- The underside of a walking robot's left foot. At times it carries the whole 2.1 kg, and the ankle's 1.27 N m at stall about the x or the y axis.
- Datum: floor level under the ankle; x outward, toes toward −y.
- Upper shell: rim at z = 13.3, x −25.8 to 46.3, y −62 to 56, corner radius 14. Four bosses for 2 mm screws end there, at x = −10 and 28, y = −44 and 40.
- Metal ankle mount: underside at z = 3.5, M2 threads at x = −6 and 24.5, y = ±10.5, and a 12 mm locating hole at (4, 0).
- Ankle servo: underside above that hole, to be supported there; it lies at z = 7 ahead of y = −3.5, and 0.17 to 0.35 mm higher behind.
- Rubber toe piece: x −21.4 to 37.9 at the floor, 7.8 high, its back at y = −52. Its ends lean in to x −17.5 and 33.5 at the top, where the corners are rounded to 9 mm.
- The other foot: stay outward of x = −26.5.
- Nothing hard may stand below the floor face. Indoor use, frequent falls.
- 3,000 a year.

Two jobs meet here: a flat tread for the floor, and a firm seat for the ankle. A PC-ABS moulding with a 3 mm floor and wall does both, shaped as an open tray that draws upward.

The mount rests on four pads at z = 3.5. At stall about x, 1.27 N m over the 21 mm between the screw rows pulls 60 N, or 30 N on each of two screws. Their heads sit in wells 1.8 mm deep, so they never touch the floor.

A ring in the middle does two things. At 11.75 mm across it centres the mount's 12 mm hole, and its top at z = 7 carries the servo, so the weight goes straight into the floor. It touches only at its front, ahead of y = −3.5, since the servo's case is higher behind.

Four posts reach up to the shell's bosses, with deep wells for the screws from below. Two cross ribs, 1.6 mm thick, stiffen the floor ahead of and behind the ankle. The toe notch is open to the front and below, so the cavity can form it.

CAD program (build123d, mm):

```python
"""Left sole."""

import math
from functools import cache
from build123d import *

ANKLE_ROLL_Z = 17
CASE_W = 10
CLEAR = 2.3
WELL_D = 4.6
WALL = 2
DRAFT = 0.6
FOOT_MOUNT_Z, FOOT_SCREWS, FOOT_WELL = 3.5, [(x, y) for x in (-6, 24.5) for y in (-10.5, 10.5)], (6.2, 1.8)
FOOT_PILOT, FOOT_PILOT_D = (4, 0), 12  # the sole's ring, which locates the mount and bears the servo's nose
SOLE_ROWS = [(0, -24, 43.5, -59, 51, 12), (6, -25.3, 45.5, -61.2, 54.3, 13.5), (13, -25.8, 46.3, -62, 56, 14)]
FOOT_ROWS = [(13.3, -25.8, 46.3, -62, 56, 14), (19, -24.9, 44.6, -60, 54.4, 14), (34, -17.5, 31, -50, 46, 10)]
SOLE_WALL = 3
TOE, TOE_Y = [(-22, -1), (38.5, -1), (33.5, 7.8, 9), (-17.5, 7.8, 9)], -52
SOLE_SCREWS = [(-10, -44), (28, -44), (-10, 40), (28, 40)]
Z = Vector(0, 0, 1)
FRONT = Plane.XZ  # x and z as seen from the front; its normal is -y


def oblong(x0, x1, y0, y1, r=0):
    return [(x0, y0, r), (x1, y0, r), (x1, y1, r), (x0, y1, r)]


def centred(x, y, w, h, r=0):
    return oblong(x - w / 2, x + w / 2, y - h / 2, y + h / 2, r)


def outline(points, inset=0.0):
    """A closed wire through corners (x, y) or (x, y, radius), moved inward by inset."""
    spots = [Vector(p[0], p[1]) for p in points]
    sense = math.copysign(1, sum(a.cross(b).Z for a, b in zip(spots, spots[1:] + spots[:1])))
    corners = []
    for k, p in enumerate(points):
        a, b = (spots[k] - spots[k - 1]).normalized(), (spots[(k + 1) % len(spots)] - spots[k]).normalized()
        turn = math.atan2(a.cross(b).Z, a.dot(b))
        left = Z.cross(a + b).normalized()
        at = spots[k] + left * (sense * inset / math.cos(turn / 2))
        r = max(p[2] - inset * sense * math.copysign(1, turn), 0.2) if len(p) > 2 and p[2] else 0
        run, sag = r * abs(math.tan(turn / 2)), math.copysign(r / math.cos(turn / 2) - r, turn)
        corners.append((at - a * run, at + left * sag, at + b * run))
    edges = []
    for (start, middle, end), following in zip(corners, corners[1:] + corners[:1]):
        if (end - start).length > 1e-6:
            edges.append(Edge.make_three_point_arc(start, middle, end))
        if (following[0] - end).length > 1e-6:
            edges.append(Edge.make_line(end, following[0]))
    return Wire(edges)


def prism(points, start, end, plane=Plane.XY, inset=0.0, draft=0.0):
    """The outline swept along the plane's normal; with draft it narrows toward its end."""
    foot = plane.offset(start) * outline(points, inset)
    if not draft:
        return Solid.extrude(Face(foot), plane.z_dir * (end - start))
    return Solid.make_loft([foot, plane.offset(end) * outline(points, inset + abs(end - start) * math.tan(math.radians(draft)))], ruled=True)


def rod(at, d, start, end, plane=Plane.XY, draft=0.0):
    """A pin of diameter d at its start, along the plane's normal; with draft it narrows toward its end."""
    foot, length = Plane(plane.from_local_coords((*at, start)), z_dir=plane.z_dir * math.copysign(1, end - start)), abs(end - start)
    return Solid.make_cone(d / 2, d / 2 - length * math.tan(math.radians(draft)), length, foot) if draft else Solid.make_cylinder(d / 2, length, foot)


def steep(rows, k, column):
    """How much wider than its thickness a wall is in the plane of row k."""
    a, b = rows[max(k - 1, 0)], rows[min(k + 1, len(rows) - 1)]
    return math.hypot(1, (b[column] - a[column]) / (b[0] - a[0]))


def one(shape):
    """The single solid that a boolean leaves."""
    return max(shape.solids(), key=lambda s: s.volume)


def cut(*shapes):
    add(list(shapes), mode=Mode.SUBTRACT)


def foot_loft(rows, t):
    wires = []
    for k, (z, x0, x1, y0, y1, r) in enumerate(rows):
        moved = [v + way * t * steep(rows, k, column) for column, (v, way) in enumerate(((x0, 1), (x1, -1), (y0, 1), (y1, -1)), 1)]
        wires.append(Plane.XY.offset(z) * outline(oblong(*moved, r - t)))
    return Solid.make_loft(wires)


@cache
def sole_form(t):
    with BuildPart() as form:
        add(foot_loft(SOLE_ROWS, t))
        if t:
            split(bisect_by=Plane.XY.offset(t))
        else:
            fillet(form.faces().sort_by(Axis.Z)[0].edges(), 1)
    return one(form.part)


def toe_window(inset=0.0):
    return prism(TOE, inset - TOE_Y, 70, FRONT, inset)


@cache
def make_left_sole():
    top = FOOT_ROWS[0][0]
    with BuildPart() as sole:
        add(sole_form(0))
        cut(sole_form(SOLE_WALL))
        add([rod(at, WELL_D + 2.6, top, 1, draft=-DRAFT) for at in SOLE_SCREWS])
        add([rod(at, FOOT_WELL[0] + 3.4, FOOT_MOUNT_Z, 1) for at in FOOT_SCREWS])
        add([one(prism(centred(10, y, 90, 1.6), 9, 0, draft=-DRAFT) & sole_form(SOLE_WALL / 2)) for y in (-32, 30)])  # ribs
        add(one(rod(FOOT_PILOT, FOOT_PILOT_D - 0.25, ANKLE_ROLL_Z - CASE_W, 1, draft=-DRAFT) - rod(FOOT_PILOT, FOOT_PILOT_D - 3.4, ANKLE_ROLL_Z - CASE_W, 1, draft=DRAFT)))
        cut(*[rod(at, WELL_D, top - WALL, -1, draft=-DRAFT) for at in SOLE_SCREWS], *[rod(at, FOOT_WELL[0], -1, FOOT_WELL[1]) for at in FOOT_SCREWS])
        cut(*[rod(at, CLEAR, -1, 20) for at in SOLE_SCREWS + FOOT_SCREWS])
        cut(toe_window())
    return sole.part


result = make_left_sole()
```
